In our wafer aligner three clamp arms, 120° apart, turn with a spindle past three lift claws, also 120° apart. They would touch within 4° of each other. This part turns with the spindle and must shade a slot sensor whenever the arms are within about 8° of the claws.

Heights are from the spindle's foot, a face 18.6 mm across. It has three M2 threads at 7.2 mm radius, each 10° anticlockwise of an arm, seen from above. A rod 7.96 mm across slides through its middle.

The sensor sits 10° anticlockwise of a claw. Its slot opens downward, from 20.5 to 26.5 mm up and from 33 to 39 mm radius. A locknut 36 mm across starts 0.5 mm above the foot, and a yoke rises to 4.75 mm below it. Fixed posts begin at 40 mm radius. Speed is 360°/s. 300 a year.

Any of the three arms can meet a claw, so the vane has three equal blades, 120° apart. They stand in line with the screws, 10° ahead of the arms, as the sensor is 10° ahead of a claw.

The blade's width sets the guarded angle: 10 mm at 36 mm radius shades atan(5 / 36) = 7.9° to each side, about twice the angle at which the parts touch.

The sensor is above and the spindle's foot below, with the locknut between. So each arm runs out flat under the nut and turns up 25 mm, which puts the blade 4.5 mm into the slot and 1.5 mm short of its floor. Radially it has over 2 mm on each side.

It is laser-cut from 1 mm 304 sheet, bent and passivated. The thin hub lets M2 cap heads end 3 mm below the foot, 1.75 mm above the yoke. A 9 mm hole clears the rod.

CAD program (OpenSCAD, mm):

```openscad
// Home vane.

$fn = 96;
eps = 0.01;

CLEARANCE = 2.4; // M2
FLAG_T = 1;
DRIVE_ANGLE = 310;
SPINDLE_BORE = 9;
JAW_ANGLES = [30, 150, 270];
LIFTER_ANGLES = [0, 240, 120];
VANE_R = 36;
VANE_HUB_D = 21;
VANE_W = 10;
VANE_H = 25;
VANE_ANGLES = [for (a = JAW_ANGLES) DRIVE_ANGLE + 180 + a - LIFTER_ANGLES[0]];
VANE_SCREW_R = 7.2;

inner = VANE_R - FLAG_T / 2;
outer = VANE_R + FLAG_T / 2;

// Points of an arc about centre, from angle a0 to a1.
function arc(centre, r, a0, a1, steps = $fn / 4) =
    [for (i = [0:steps]) let (a = a0 + (a1 - a0) * i / steps)
        centre + r * [cos(a), sin(a)]];

module disc(d, z0, z1) {
    translate([0, 0, z0])
        cylinder(d = d, h = z1 - z0);
}

// A strip along x, bent up into the flag at its end.
module blade() {
    bend = [inner - FLAG_T, FLAG_T];
    rotate([90, 0, 0])
        linear_extrude(VANE_W, center = true)
            polygon(concat(
                [[0, -FLAG_T]],
                arc(bend, 2 * FLAG_T, -90, 0),
                [[outer, VANE_H], [inner, VANE_H]],
                arc(bend, FLAG_T, 0, -90),
                [[0, 0]]
            ));
}

difference() {
    union() {
        disc(VANE_HUB_D, -FLAG_T, 0);
        for (a = VANE_ANGLES)
            rotate(a) blade();
    }
    disc(SPINDLE_BORE, -FLAG_T - eps, eps);
    for (a = VANE_ANGLES)
        rotate(a) translate([VANE_SCREW_R, 0, 0])
            disc(CLEARANCE, -FLAG_T - eps, eps);
}
```
